Two beams over the fuel tank join a drone's fuselage to its wing, and they must come out so that the tank can be lifted. Each lies between two frames whose inner faces are at y = -115 and y = 312, held by one M5 screw in each end, 7.5 below the top face. The wing rests on the top face and is bolted down by M6 screws at y = -25 and y = 120; round each bolt a steel guide sleeve, 8.9 across, must be seated. A connector bracket is bonded to the inboard side between y = 46.5 and 109.5; its ends reach 3 further each way, but are cut back clear of the rail. A landing on one leg can pull 1,200 N at the rear wing bolt. Mass counts. The yearly need is 80.

Between its end screws the rail is a beam 427 long. With 1,200 N at the rear bolt the moment there peaks at 127 N m, so I mill it from 7075 bar.

The section is 12 wide and 15 high, 450 mm³. Beside the bolt, at about 120 N m, that gives 270 MPa, roughly half of the yield. The bolt hole and the sleeve's seat, 9 across and 4 deep, would weaken a plain bar just where the load peaks. The rail therefore swells to an eye of 20 round each bolt, with 5.1 fillets, and keeps about the same strength as beside it.

Toward the ends the moment falls, so 17 cross holes of 10 take out metal round the middle of the height. The most loaded one, at y = 182, sees 86 N m over 317 mm³: 271 MPa, about the same as in the solid bar. None lies between y = 46.5 and 109.5, where the bracket needs its glue face.

The end threads are 15 deep.

The model, in OpenSCAD:

```openscad
// Wing rail. Held between the wing frames by a screw in each end; the screws clamp on metal bushes. An eye round each wing bolt makes up for its hole.

$fn = 96;
eps = 0.01;

PLY = 6;
WING_Y = 240;
BOLT_YS = [-265, -120];
BOLT_D = 6;
GUIDE_SEAT = [9, 4];
WING_FRAME_YS = [-118, 315];
RAIL = [12, 15];
RAIL_THREAD = [15, 18];
RAIL_THREAD_D = [5, 4.2];
RAIL_EYE = 20;
RAIL_EYE_R = 5.1;
// drilled across where it bends least: first y and number
RAIL_HOLE = 10;
RAIL_HOLE_PITCH = 13;
RAIL_HOLE_ROWS = [[-88, 4], [-1, 4], [182, 9]];
FRAME_FACES = [WING_FRAME_YS[0] - PLY / 2, WING_FRAME_YS[1] + PLY / 2];
TANK_BAY = [FRAME_FACES[0] + PLY, FRAME_FACES[1] - PLY];
RAIL_HOLE_YS = [for (row = RAIL_HOLE_ROWS, k = [0 : row[1] - 1]) row[0] + k * RAIL_HOLE_PITCH];
RAIL_YS = [TANK_BAY[0] + 0.1, TANK_BAY[1] - 0.1];

module at_bolts() {
    for (y = BOLT_YS)
        translate([0, WING_Y + y])
            children();
}

module outline() {
    offset(r = -RAIL_EYE_R)
        offset(delta = RAIL_EYE_R) {
            translate([-RAIL[0] / 2, RAIL_YS[0]])
                square([RAIL[0], RAIL_YS[1] - RAIL_YS[0]]);
            at_bolts()
                circle(d = RAIL_EYE);
        }
}

module bolt_hole() {
    translate([0, 0, -RAIL[1] - eps])
        cylinder(d = BOLT_D, h = RAIL[1] + 2 * eps);
    translate([0, 0, -GUIDE_SEAT[1]])
        cylinder(d = GUIDE_SEAT[0], h = GUIDE_SEAT[1] + eps);
}

module end_thread() {
    for (i = [0, 1])
        translate([0, 0, -eps])
            cylinder(d = RAIL_THREAD_D[i], h = RAIL_THREAD[i] + eps);
}

module rail() {
    difference() {
        translate([0, 0, -RAIL[1]])
            linear_extrude(RAIL[1])
                outline();
        at_bolts()
            bolt_hole();
        translate([0, RAIL_YS[0], -RAIL[1] / 2])
            rotate([-90, 0, 0])
                end_thread();
        translate([0, RAIL_YS[1], -RAIL[1] / 2])
            rotate([90, 0, 0])
                end_thread();
        for (y = RAIL_HOLE_YS)
            translate([0, y, -RAIL[1] / 2])
                rotate([0, 90, 0])
                    cylinder(d = RAIL_HOLE, h = RAIL[0] + 2, center = true);
    }
}

rail();
```
